Line the roof of the trencher's steel cable channel, so that a cable pressed up against it slides on something softer than steel. The flat of the roof is 472 mm wide and 3,950 mm long.

M16 bolts come through it in groups of four, 380 mm across by 400 along, centred at 395 mm from the front and every 790 mm after that. They stand in steel sleeves, 21.8 mm in diameter and 20 mm long, with 32 mm collars 3 mm thick, on which the 10 mm bolt heads bear from below. At each end, four more bolts hold the channel up: 380 across, 35 and 115 mm from the end. Their heads are 24 mm across flats and 10 mm high, and must be reachable with a socket when the lining is in.

It sees hot decks and cold water, 35 K either way. I'd like one pattern throughout.

Heat movement decides the layout. Polypropylene grows about 0.15 mm per metre and kelvin, so one 3.95 m sheet would move some 20 mm over 35 K and tear at its bolts. Five panels of 784 mm move about 4 mm each, and the 6 mm gaps between them take that.

Each panel slides on its sleeves. The holes are 25 mm round 21.8 mm sleeves, so there is 1.6 mm of play each way, while the holes, 276 mm from the panel's middle, move at most 1.5 mm. The collars still lap the holes by 3.5 mm.

The panel is 35 mm thick, and the 10 mm heads of the channel's own bolts lie sunk in it. It is 468 mm wide, with 2 mm free at each side.

The bolts in the sleeves set that thickness. Their heads, on the 3 mm collars, reach 33 mm below the roof. They would stand 13 mm below a panel of 20 mm, the length of the sleeves, and a cable near the sides would rub on steel. So each of the four sleeve holes has a 40 mm counterbore from below, in which the heads lie 2 mm deep and the 32 mm collars have room for the panel to slide.

The collars would also leave a 20 mm panel no slack, and 35 K thickens it by 0.1 mm, so they would pinch it. The counterbores are 15.5 mm deep and leave 19.5 mm above the collars, which gives 0.5 mm of slack. Sheet varies in thickness, so the 19.5 mm is measured from the roof's side, and the 2 mm over the heads takes up the difference.

Four 40 mm windows near one end let a socket reach the channel's own bolts. All five panels have them; the last is turned round. They are routed from PP sheet, cheap to replace and untroubled by sea water.

CAD program (CadQuery, mm):

```python
"""Trough liner. One panel; at the channel's ends its windows clear the bolts that hold the channel up.

The origin is the middle of the face that lies against the roof; z points down, and y to the rear (on the last panel, to the front).
"""

import cadquery as cq

SHS250_W, SHS150_W = 250, 150  # EN 10219


def corners(dx, dy):
    return [(i * dx / 2, j * dy / 2) for i in (-1, 1) for j in (-1, 1)]


BEAM = SHS250_W
PORTAL_Y = (-1525, 2175)  # centres of the two portals
FRONT_Y, REAR_Y = PORTAL_Y[0] - BEAM / 2, PORTAL_Y[1] + BEAM / 2
TROUGH_W = 520
TROUGH_T = 8
TROUGH_BEND_R = 16
LINER_T = 35
LINER_SLEEVE_L, LINER_SLACK, LINER_RECESS = 20, 0.5, 40  # the recesses take the sleeves' collars and the bolts' heads; what is left above the collars is held from the roof's side
TROUGH_L = REAR_Y - FRONT_Y
TROUGH_FLAT = TROUGH_W - 2 * (TROUGH_T + TROUGH_BEND_R)
HANGER_Y, HANGER_BOLTS = (FRONT_Y + SHS150_W / 2, REAR_Y - SHS150_W / 2), corners(380, 80)
TROUGH_BOLTS = [(x, y + at - FRONT_Y) for at in HANGER_Y for x, y in HANGER_BOLTS]
LINER_PANELS, LINER_GAP, LINER_BOLTS, LINER_HOLE, LINER_WINDOW = 5, 6, corners(380, 400), 25, 40  # each panel slides on its sleeves, for 35 K either way
LINER_PITCH = TROUGH_L / LINER_PANELS

result = (
    cq.Workplane("XY")
    .box(TROUGH_FLAT - 4, LINER_PITCH - LINER_GAP, LINER_T, centered=(True, True, False))
    .faces(">Z")
    .workplane(origin=(0, 0, 0))
    .pushPoints(LINER_BOLTS)
    .cboreHole(LINER_HOLE, LINER_RECESS, LINER_T - LINER_SLEEVE_L + LINER_SLACK)
    .pushPoints([(across, along - LINER_PITCH / 2) for across, along in TROUGH_BOLTS if along < LINER_PITCH])
    .hole(LINER_WINDOW)
)
```
